Seven of these planks, side by side, make the fixed table of a small mill. Together they must cover at least 500 x 500 mm. Each lies across two beams, 30 mm wide and 456 mm apart between centres, and is held from below by M5 nuts that drop into it. The same nuts hold the pupils' clamps on top, wherever the work needs them. A nut has a 5.8 mm wide neck and a head 10 mm wide and 3.1 mm deep.

The worst load is 67 N at the middle of one plank, and it shouldn't sag more than 0.1 mm. The gantry's side plates run past both ends and are 576 mm apart inside. Dry dust, bare hands and dropped tools; 840 planks a year.

Nuts wanted anywhere along both faces means T-slots, and T-slots mean an extrusion: 6063-T6, 80 x 20 mm, about 480 m a year. Seven cover 560 mm. I saw them 570 mm long, which leaves 3 mm to the side plate at each end.

Top and bottom each have four slots at 20 mm pitch. The mouth is 6.2 mm wide for the 5.8 mm neck, and the room behind its 1.8 mm lip is 11.2 mm wide for the head. Hollows between the slots save metal near the middle of the section. That leaves about 25,000 mm⁴, so 67 N over 456 mm sags 0.08 mm.

The rim of each end is chamfered 0.3 mm. The slot mouths there stay square from the saw and need a brush. Clear anodising, 15 µm, stands up to hands and clamps.

The part in CadQuery (millimetres):

```python
"""Table plank."""

import cadquery as cq

EDGE_BREAK = 0.3
CORE = {3: 2.5, 4: 3.3, 5: 4.2, 6: 5, 8: 6.8}
PLANK = (80, 20)
PLANK_L = 570
SLOT_PITCH = 20
SLOT_LIP = 1.8


def prism(corners, z0, z1):
    return cq.Workplane("XY", origin=(0, 0, z0)).polyline(corners).close().extrude(z1 - z0)


def rounds(d, z0, z1, points=((0, 0),)):
    return cq.Workplane("XY", origin=(0, 0, z0)).pushPoints(points).circle(d / 2).extrude(z1 - z0)


def four_corners(corner):
    """A whole outline from its corner in the first quadrant."""
    half = corner + [(-x, y) for x, y in reversed(corner)]
    return half + [(-x, -y) for x, y in half]


PLANK_CELLS = [((k - 1.5) * SLOT_PITCH, 0) for k in range(4)]
SLOT_FLANK = [(3.1, 0), (3.1, SLOT_LIP), (5.6, SLOT_LIP), (5.6, 3.4), (2.9, 6.1)]  # half width, depth
PLANK_VOIDS = [[(x + k * SLOT_PITCH, y) for x, y in four_corners([(6.1, 2.6), (2.7, 6), (2.7, 8.2)])] for k in (-1, 0, 1)]


def plank_outline():
    slot = [(-w, d) for w, d in SLOT_FLANK] + SLOT_FLANK[::-1]
    a, b = PLANK[0] / 2, PLANK[1] / 2
    half = [(-a, -b), *[(x + w, d - b) for x, _ in PLANK_CELLS for w, d in slot], (a, -b), *[(a - d, w) for w, d in slot]]
    return half + [(-x, -y) for x, y in half]


profile = (
    prism(plank_outline(), -PLANK_L / 2, PLANK_L / 2)
    .edges("|Z and (<X or >X) and (<Y or >Y)")
    .fillet(1.5)
)

plank = (
    cq.Workplane("XY")
    .box(*PLANK, PLANK_L)
    .faces("|Z")
    .edges()
    .chamfer(EDGE_BREAK)
    .intersect(profile)
)
for void in PLANK_VOIDS:
    plank = plank.cut(prism(void, -PLANK_L / 2, PLANK_L / 2))
plank = plank.cut(rounds(CORE[5], -PLANK_L / 2, PLANK_L / 2, PLANK_CELLS))

result = plank
```
